Job: hold the window of an underwater lamp, and come off by hand when a bulb has to be changed.

Interfaces, measured from the lamp body's rear end:
- Body: 38 mm across, with an M38 × 1 thread from 44 to its front end at 55, and a thread relief from 42 to 44.
- Window: glass 34 × 3, lying in the body with its front face level with the body's end. An O-ring under it must be pressed from 1.5 to 1.1.
- Light leaves a reflector 25 mm across.
- A mounting ring covers the body up to 17, and a housing next to the lamp leaves room for 66 mm across from 20 forward.

Conditions: 10 m of water, a hot 10 W bulb, grit.

Quantity: 120 a year.

The O-ring's squeeze should not depend on who tightens the lamp. Since the glass ends level with the body, a flat lip inside the bezel lands on both, and metal stops it when the ring is at 1.1.

The lip is 2 thick with a 30 mm opening. That holds the glass by 2 mm all round and leaves 2.5 mm round the reflector's edge. Water pushes the glass onto its ring, so there the lip has only the ring's force to hold. In air the lamp's warm gas pushes outward too: 90 °C of warming makes 0.3 bar, or about 25 N on the glass, which the lip holds easily.

It is turned from 6061 bar, which leads the bulb's heat away to the water. At 42 across, the wall over the thread is 2 mm, or 1.6 under the knurl's grooves. Behind the thread a plain skirt runs back to 37, past the relief groove, and keeps grit out of it; it also centres the bezel before the thread catches. The outer edges are chamfered for the hand.

A smooth outside would not come off by hand when wet. The ring presses with about 200 N (2 N per mm of its length), and at a friction of 0.2 on lip and thread that takes 200 × 0.2 × (17 + 19) = 1.4 N m to turn. Wet fingers, also at 0.2, would have to pinch a plain 42 mm with 170 N, and a hand manages about 100. So the bezel has a straight knurl from chamfer to chamfer, cut at 1 mm pitch and 0.4 deep, which leaves the crests 0.2 wide and blunt. Its flanks stand at 45°, where even wet skin holds (1 + 0.2) / (1 − 0.2) = 1.5 times the force on them. With only a quarter of the pinch on the flanks, the grip is 0.25 × 1.5 + 0.75 × 0.2 = 0.5, and 1.4 / (0.5 × 0.042) = 67 N turns the bezel.

The lamp body is bare 6061 too, and such a pair can seize in a wet thread. Grease the thread with waterproof grease at assembly and at every bulb change.

CAD program (CadQuery, mm):

```python
"""Lamp bezel."""

import cadquery as cq

LAMP_D = 38
LAMP_L = 55
LAMP_BEZEL = (42, 37, 57)
LAMP_WINDOW = 30
LAMP_THREAD_Z = 44  # M38 x 1, greased at assembly and at every bulb change
KNURL = (132, 0.4)  # grooves, depth


def half_section(*corners):
    """Half a turned section from (diameter, z) corners; a third number chamfers that corner."""
    points, plain = [], [cq.Vector(c[0] / 2, c[1]) for c in corners]
    for k, (corner, here) in enumerate(zip(corners, plain)):
        ends = (plain[k - 1], plain[(k + 1) % len(plain)])
        points += [here + (end - here).normalized() * corner[2] for end in ends] if len(corner) > 2 else [here]
    return cq.Workplane("XZ").polyline(points).close()


(outside, start, end), (grooves, deep) = LAMP_BEZEL, KNURL
bezel = half_section(
    (LAMP_D + 0.2, start), (outside, start, 0.8), (outside, end, 1.2), (LAMP_WINDOW, end, 1), (LAMP_WINDOW, LAMP_L), (LAMP_D + 0.2, LAMP_L),
    (LAMP_D + 0.2, LAMP_L - 3), (LAMP_D, LAMP_L - 3), (LAMP_D, LAMP_THREAD_Z), (LAMP_D + 0.2, LAMP_THREAD_Z),
).revolve(360, (0, 0, 0), (0, 1, 0))

# the knurl's 90 degree grooves, which run out at both chamfers
groove = (
    cq.Workplane("XY")
    .polyline([(-deep, 0), (0.05, -deep - 0.05), (0.05, deep + 0.05)])
    .close()
    .extrude(end - start)
    .val()
)
knurl = (
    cq.Workplane("XY", origin=(0, 0, start))
    .polarArray(outside / 2, 180 / grooves, 360, grooves)
    .eachpoint(lambda loc: groove.moved(loc), True)
)

result = bezel.cut(knurl)
```
